We need the folding blade for a two-blade propeller that turns clockwise, seen from above. Take the blade's pivot as datum, with z 0 in the middle of its root and x outward.

The pivot stands 19 mm from the shaft. The root turns on a bush 4.95 across, between two washers of 10 mm; washers and spring leave 3.7 mm for it. It must fold at least 90° each way. The motor under it is 43 across, with its top at z -7.35. The next rotor's shaft is 452 mm away, and both sweep at one height, so keep the tip within 210 mm of the shaft.

A propeller must lift 29 N at 7,750 rpm and be frugal at 5,000 rpm, where it spends most of its life. -20 to 45 °C, rain. 400 a year.

A long blade saves power in hover. This one ends 174 from its pivot, 193 from the shaft, which leaves 66 between neighbouring discs.

Twist and crown change all along it, which suits moulding. PA6-GF30 is parted along the chords and gated at the root. The edges stay 0.8 thick, so that the mould fills.

The chord is widest, 33, at 32 to 46 from the pivot. It is pitched 19° there and 9° at 154, since the outer stations move faster. The tip is swept back and turned down.

Spin and lift both load the root. A blade of about 11 g, centred some 85 from the shaft, pulls 0.011 x 0.085 x 812² = 620 N. The root is 12 wide with a 5.1 hole: 620 / (6.9 x 3.7) = 24 MPa. Lift bends it as well, hardest where it leaves the washers, 11 wide: half of 29 N, some 115 from the pivot and so 110 from the washers' edge, gives 14.5 x 110 / (11 x 3.7² / 6) = 64 MPa in a stiff blade. Spin straightens a limber one and eases that; by how much is not worked out. Fatigue there is to be tested, under spin and lift together.

CAD program (build123d, mm):

```python
"""Propeller blade CW."""

from build123d import *

ROOT_T = 3.7
ROOT_W = 12
ROOT_L = 19
BUSH_D = 5
EDGE_T = 0.8  # blunt blade edges, so that the mould fills
BLADE_ROWS = ((7, 5, 0, -5, -0.6, 1.0), (14, 6, 0, -11, -3.4, 2.0), (22, 7, 0, -19, -7.8, 2.5), (32, 7.5, 0.2, -24, -10.5, 2.5),
              (46, 7.5, 0.4, -24, -10.2, 2.3), (66, 7.5, 0.7, -22, -8, 2), (91, 7, 1, -19, -5.3, 1.7),
              (122, 6, 1.4, -15, -2.6, 1.3), (154, 5, 1.6, -10.5, -0.9, 0.9))
TIP_ROWS = (BLADE_ROWS[-1], (160, 2, 0.2, -11, -1.8, 0.8), (167, -3.5, -3.2, -12.5, -4.5, 0.5), (174, -10.5, -7.5, -14.5, -8, 0.3))
AIRFOIL = ((0, 0), (0.1, 0.6), (0.3, 1), (0.65, 0.68), (1, 0))  # share of the chord, share of the crown
CUT = Mode.SUBTRACT
STANDING = (Align.CENTER, Align.CENTER, Align.MIN)


def holes(d, points, z, depth):
    """Upright holes from z; a negative depth goes down."""
    with Locations(*[(x, y, min(z, z + depth)) for x, y in points]):
        Cylinder(d / 2, abs(depth), align=STANDING, mode=CUT)


def on_chord(row, share, lift=0):
    x, lead_y, lead_z, trail_y, trail_z, _ = row
    return Vector(x, lead_y + (trail_y - lead_y) * share, lead_z + (trail_z - lead_z) * share + lift)


def airfoil(row):
    """A flat-bottomed section that leads toward +y."""
    back = [on_chord(row, share, EDGE_T / 2 + row[-1] * rise) for share, rise in AIRFOIL]
    corners = [back[-1], on_chord(row, 1, -EDGE_T / 2), on_chord(row, 0, -EDGE_T / 2), back[0]]
    crown = Edge.make_spline(back, parameters=[share for share, _ in AIRFOIL])
    return Wire([crown, *(Edge.make_line(a, b) for a, b in zip(corners, corners[1:]))])


def even(rows, count):
    """Rows at even steps along a smooth curve through the given ones."""
    slopes = [[(v - u) / (b[0] - a[0]) for u, v in zip(a, b)] for a, b in zip((rows[0], *rows[:-1]), (*rows[1:], rows[-1]))]
    stations = []
    for i in range(count):
        x = rows[0][0] + (rows[-1][0] - rows[0][0]) * i / (count - 1)
        k = max(n for n in range(len(rows) - 1) if rows[n][0] <= x)
        h = rows[k + 1][0] - rows[k][0]
        t = (x - rows[k][0]) / h
        stations.append([(1 + 2 * t) * (1 - t) ** 2 * a + t * (1 - t) ** 2 * h * p + t * t * (3 - 2 * t) * b + t * t * (t - 1) * h * q
                         for a, b, p, q in zip(rows[k], rows[k + 1], slopes[k], slopes[k + 1])])
    return stations


BLADE_LOFTS = (even(BLADE_ROWS, 21), even(TIP_ROWS, 4))


def make_blade_ccw():
    with BuildPart() as part:
        for rows in BLADE_LOFTS:
            add(Solid.make_loft([airfoil(row) for row in rows]))
        with BuildSketch():
            Circle(ROOT_W / 2)
            Rectangle(ROOT_L, ROOT_W - 1, align=(Align.MIN, Align.CENTER))
        extrude(amount=ROOT_T / 2, both=True)
        holes(BUSH_D + 0.1, [(0, 0)], -ROOT_T / 2, ROOT_T)
    return part.part


with BuildPart() as part:
    add(mirror(make_blade_ccw(), Plane.XZ, mode=Mode.PRIVATE))

result = part.part
```
